Two forks of a car's steering joint hinge on this part, along two axes that cross at right angles, and it passes the torque from one to the other through four greased, sealed needle bearings. Measured from the crossing point, each bearing has its mouth at 8.97 mm, its needles between 11.07 and 17.87 mm and a closed floor that bears on the part at 17.97 mm; the needles run straight on it and ask for a 10 k6 ground track of at least 58 HRC, while each bearing rocks by up to 32 degrees either way and loads the part with 11.7 kN at 14.5 mm, in the plane of the two axes. To go in, it has to slide sideways by 4.6 mm into a 14.98 mm bore in each fork in turn, whose inner faces stand 11.5 mm from the centre, and 20,000 are needed a year.

Needles running straight on the part call for a hard skin, and bending calls for a tough core. I choose 16MnCr5, case hardened to about 60 HRC.

It is forged in one piece, because separate pins would have to cut through each other at the centre. The dies part through all four arms, which are round and so release by themselves. The 12 mm arms are turned down to the journals, which are then ground in opposite pairs.

Each journal runs straight from the bearing's mouth to a 0.3 mm chamfer at its end, which leads it into the needles. A 1.5 mm root radius runs from the mouth into the arm. Its weakest section is 5.9 mm from the load: 11.7 kN x 5.9 mm / 102 mm³ = 680 MPa. The 12 mm arm can follow its journal into the 14.98 mm bore during assembly. A 14.5 mm ball thickens the middle above and below the arms, and 1.5 mm fillets round the crotches between them.

The model, in FreeCAD:

```python
"""Cross."""

import FreeCAD as App
import Part
from FreeCAD import Vector
from math import radians, sqrt, tan

PAD = 19  # from the centre to the flat outer faces of each fork, where the bearings go in
STOCK = 1  # on forged faces that are machined
CUP_L, CUP_FLOOR, PIP_H = 10, 0.9, 0.1  # the bearing's length, its floor, and the pip inside the floor that bears on the journal's end
CUP_SUNK = 0.03  # pressed home on its journal, the bearing lies this far under the fork's outer face, so a screw's head on that face stops it but can't jam it
CUP_AT = PAD - CUP_SUNK
JOURNAL_D, JOURNAL_CHAMFER, JOURNAL_ROOT = 10.01, 0.3, 1.5  # 10 k6, which preloads the needles against backlash
ARM_D, ARM_ROUND, ARM_CONE = 12, 1.5, 15
BODY_D, CROTCH_R = 14.5, 1.5
JOURNAL_END = CUP_AT - CUP_FLOOR - PIP_H  # no end play
SHOULDER = CUP_AT - CUP_L - JOURNAL_ROOT

ORIGIN, X, Z = Vector(0, 0, 0), Vector(1, 0, 0), Vector(0, 0, 1)


def slope(angle):
    return tan(radians(angle))


def cross_forging():
    """The cross as it leaves the dies, parted on z = 0."""
    reach = JOURNAL_END + STOCK
    tip = reach + ARM_D / 2 * slope(ARM_CONE)
    profile = Part.makePolygon([
        Vector(-tip, 0, 0),
        Vector(tip, 0, 0),
        Vector(reach, ARM_D / 2, 0),
        Vector(-reach, ARM_D / 2, 0),
        Vector(-tip, 0, 0),
    ])
    arm = Part.Face(profile).revolve(ORIGIN, X, 360)
    rims = [edge for edge in arm.Edges if not edge.Degenerated and isinstance(edge.Curve, Part.Circle)]
    arm = arm.makeFillet(ARM_ROUND, rims)

    forging = Part.makeSphere(BODY_D / 2).fuse(arm).fuse(arm.rotated(ORIGIN, Z, 90))
    crotches = [
        edge
        for edge in forging.Edges
        if not edge.Degenerated
        and not isinstance(edge.Curve, Part.Line)
        and edge.CenterOfMass.Length < ARM_D
    ]
    return forging.makeFillet(CROTCH_R, crotches)


radius = JOURNAL_D / 2
root_start = Vector(SHOULDER, radius + JOURNAL_ROOT, 0)
root_middle = root_start + Vector(1 - sqrt(0.5), -sqrt(0.5), 0) * JOURNAL_ROOT
root_end = root_start + Vector(JOURNAL_ROOT, -JOURNAL_ROOT, 0)
root = Part.Arc(root_start, root_middle, root_end).toShape()
outline = Part.makePolygon([
    root_end,
    Vector(JOURNAL_END - JOURNAL_CHAMFER, radius, 0),
    Vector(JOURNAL_END, radius - JOURNAL_CHAMFER, 0),
    Vector(JOURNAL_END, 0, 0),
    Vector(2 * PAD, 0, 0),
    Vector(2 * PAD, ARM_D / 2 + STOCK, 0),
    Vector(SHOULDER, ARM_D / 2 + STOCK, 0),
    root_start,
])
journal_waste = Part.Face(Part.Wire([root] + outline.Edges)).revolve(ORIGIN, X, 360)

cross = cross_forging()
for turn in (0, 90, 180, 270):
    cross = cross.cut(journal_waste.rotated(ORIGIN, Z, turn))

result = cross
Part.show(result)
```
